The electronics of an indoor vehicle sit in a nylon box that hangs under its deck, open side down. This part closes the box.

- The box's rim is 260 × 100 mm with 6 mm corner radii.
- Measured from the rim's centre, eight screw posts stand at 62 and 124 mm to each side lengthwise, and 44 mm to each side crosswise. They take 3.5 mm tapping screws and end 1.4 mm above the rim.
- A soft foam seal, 2 mm thick and 12 mm wide, lies on the rim and must be squeezed evenly.
- The boards give off a few watts, and nylon conducts heat poorly.
- The lid faces the floor, with dust and the occasional damp cloth.
- Five are needed a year.

The lid has two jobs, sealing and cooling, and a flat metal sheet does both. I choose 5052-H32 aluminium, laser-cut and tumbled to take off the burr. It needs no bend and no tool, and it conducts the few watts that the nylon holds back.

The outline follows the rim, 260 × 100 mm with 6 mm corners. Eight 4 mm holes give the 3.5 mm screws 0.5 mm of play. The lid lands on the posts, so the 2 mm foam is squeezed to 1.4 mm, or 30%, however hard the screws are tightened.

The longest stretch without a screw is 124 mm, at the middle of the long sides. There the foam tries to bow the sheet, so I take 2 mm: eight times as stiff as 1 mm. The seal at that spot is the one to test.

The model, in CadQuery:

```python
"""Box lid."""

import cadquery as cq

BOX_L = 260
BOX_W = 100
BOX_R = 6
LID_T = 2
LID_HOLE = 4
LID_SCREW_X, LID_SCREW_Y = BOX_L / 2 - BOX_R, BOX_W / 2 - BOX_R
LID_SCREWS = [(x, y) for x in (-LID_SCREW_X, -LID_SCREW_X / 2, LID_SCREW_X / 2, LID_SCREW_X) for y in (-LID_SCREW_Y, LID_SCREW_Y)]

result = (
    cq.Workplane("XY")
    .box(BOX_L, BOX_W, LID_T, centered=(True, True, False))
    .edges("|Z")
    .fillet(BOX_R)
    .faces(">Z")
    .workplane(origin=(0, 0, LID_T))
    .pushPoints(LID_SCREWS)
    .hole(LID_HOLE)
)
```
